Four of these stand between the base plate of a bench instrument and its bottom cover, one above each rubber foot, and pass the instrument's weight down. The plate's underside is 60 mm above the cover's inner face. On the part's axis, the 4 mm plate has a 4.5 mm hole for an M4 x 12 screw. The 1 mm cover also has a 4.5 mm hole, through which the foot's M4 stud rises 7 mm above the cover.

The instrument weighs up to 12 kg, about 30 N a foot. At one corner a circuit board's edge passes 11 mm from the axis. Yearly need: 2,000.

Length is the one size that counts: 60 mm, the distance between plate and cover. The load is only 30 N, so the diameter follows from having a broad seat round a 4.5 mm hole. A 12 mm bar gives that and stays 5 mm clear of the circuit board.

Aluminium 6061-T6 bar is light and easy to tap. A length is faced at both ends, which sets the height and squares the seats, and each edge gets a 0.5 mm chamfer.

Both ends have the same M4 thread, 13 mm deep, so the part fits either way up. The screw from above engages by 8 mm and the foot's stud by 7 mm. The foot therefore also holds the cover on, and no further fasteners are needed there.

CAD program (OpenSCAD, mm):

```openscad
// Pillar.

$fn = 96;

FOOT_H = 10;
BOTTOM_T = 1;
CHASSIS_Z = 71;
PILLAR_D = 12;
PILLAR_L = CHASSIS_Z - FOOT_H - BOTTOM_T;
PITCH = 0.7;  // M4
eps = 0.01;

// A round bar with both ends chamfered.
module turned(d, length, edge = 0.5) {
    r = d / 2;
    rotate_extrude()
        polygon([
            [0, 0], [r - edge, 0], [r, edge],
            [r, length - edge], [r - edge, length], [0, length]
        ]);
}

// A blind threaded hole going up from the origin; it ends in the drill's point.
module tapped(m, depth, pitch = PITCH) {
    mouth = m / 2;
    r = (m - pitch) / 2;
    deep = depth + 2 * pitch;
    rotate_extrude()
        polygon([
            [0, -eps], [mouth, -eps], [mouth, depth],
            [r, depth], [r, deep], [0, deep + 0.6 * r]
        ]);
}

// A round post with end threads.
module post(d, length, m, thread) {
    difference() {
        turned(d, length);
        tapped(m, thread);
        translate([0, 0, length])
            mirror([0, 0, 1])
                tapped(m, thread);
    }
}

post(PILLAR_D, PILLAR_L, 4, 13);
```
